The idler pulley of a robot's rubber track spins on a fixed pin, and the track is tensioned by shifting that pin. Design the pin.

Datum is the track's centre plane. The pulley fills -9.7 to +9.7 mm. Blocks support the pin from -16.8 to -10 mm and from +10 to +15.8 mm; each will get a slot along the track, cut to your diameter, with 1 mm of travel each way. The pulley's bore will follow too, up to 6 mm. M2.5 screws with a locking patch lie along the track at -14.6 and +13.6 mm, with their heads against the blocks' ends, and must be able to draw the pin and hold it.

Set-up tension is 17 N in each run of the track. At stall, with the robot's load, the pulley presses with 56 N. Spray and grit get in here. The pin must not turn. Yearly need: 100,000.

The tensioning screws settle the diameter. A 5 mm pin, tapped M2.5 straight across, keeps 1.25 mm of steel on each side of the thread and gives it 5 mm of length, two diameters. No nuts are needed, and the screws also stop the pin from turning.

Bending is mild. With 56 N on the pulley between screws 28.2 mm apart, the moment is about 394 N mm and the stress 394 / 12.3 = 32 MPa. The holes lie where the moment is almost nil.

The pin is 32.6 mm long, flush with the outer ends of both blocks, and each hole is 2.2 mm from its end. Chamfers of 0.5 mm lead it into slots and pulley.

Stainless steel 303 resists the spray and taps easily. Bright bar already has the diameter and surface that the pulley runs on, so the pin is only sawn, faced, chamfered, drilled and tapped.

The model, in FreeCAD:

```python
"""Idler pin. Tapped across near each end for a take-up screw.

Drawn along Z from its end at -16.8 mm, which is z = 0 here. IDLER_PIN_Z and TAKE_UP_ZS count from the robot's middle, 97 mm inward of the track's centre plane.
"""

import FreeCAD as App
import Part
from FreeCAD import Vector

IDLER_PIN, IDLER_PIN_LENGTH, IDLER_PIN_Z = 5, 32.6, 80.2
TAKE_UP_SCREW = 2.5
TAKE_UP_END = 2.2
TAKE_UP_ZS = (IDLER_PIN_Z + TAKE_UP_END, IDLER_PIN_Z + IDLER_PIN_LENGTH - TAKE_UP_END)


def dowel(d, length):
    pin = Part.makeCylinder(d / 2, length)
    return pin.makeChamfer(d / 10, [e for e in pin.Edges if isinstance(e.Curve, Part.Circle)])


pin = dowel(IDLER_PIN, IDLER_PIN_LENGTH)
for z in TAKE_UP_ZS:
    start = Vector(-IDLER_PIN, 0, z - IDLER_PIN_Z)
    pin = pin.cut(Part.makeCylinder(TAKE_UP_SCREW / 2, 2 * IDLER_PIN, start, Vector(1, 0, 0)))

result = pin
Part.show(result)
```
